A Hall sensor reads the angle of a drive shaft from a magnet on the shaft's end, and this part carries the sensor. Take the shaft's axis as datum, y up. Two hexagon spacers with M3 threads end in one plane at x ±23, y −15. The magnet sits in a hexagon head 10 mm across flats, turns with the shaft, and its face stands 0.5 mm beyond that plane.

The sensor is 40 x 22 mm, centred on the axis, with M3 threads at x ±15, y 0. Its screws come from the shaft side. It wants 1.5 mm of air to the magnet, and nothing magnetic near it. It weighs 12 g, so load is no concern. The place is dry and closed. We build 300 a year.

The air gap sets the thickness. The magnet stands 0.5 mm past the spacers and the sensor needs 1.5 mm more, so a flat 2 mm plate with the sensor on its far face gives the gap without shims.

It is laser-cut from 5052 aluminium, which doesn't disturb the magnet's field as steel would. A 14 mm hole lets the hexagon turn; it is 11.5 mm across its corners, which leaves over 1 mm all round.

The outline is 58 x 34 mm with 5 mm corners. It is set 5 mm below the axis, so that it backs the whole sensor and still has metal round the lower spacer holes. All four screw holes are 3.4 mm.

The model, in OpenSCAD:

```openscad
// Sensor plate.

$fn = 96;

CLEAR_M3 = 3.4;  // ISO 273, medium
THIN = 2;
CASE_W = 56;
SPACERS = [[-23, -15], [23, -15]];
SENSOR_SCREWS = [[-15, 0], [15, 0]];
MARKER_D = 10;

module rounded_rectangle(size, r) {
    offset(r = r)
        square([size[0] - 2 * r, size[1] - 2 * r], center = true);
}

translate([0, 0, -THIN])
    linear_extrude(height = THIN)
        difference() {
            translate([0, -5])
                rounded_rectangle([CASE_W + 2, 34], 5);
            circle(r = MARKER_D / 2 + 2);
            for (p = concat(SPACERS, SENSOR_SCREWS))
                translate(p)
                    circle(d = CLEAR_M3);
        }
```
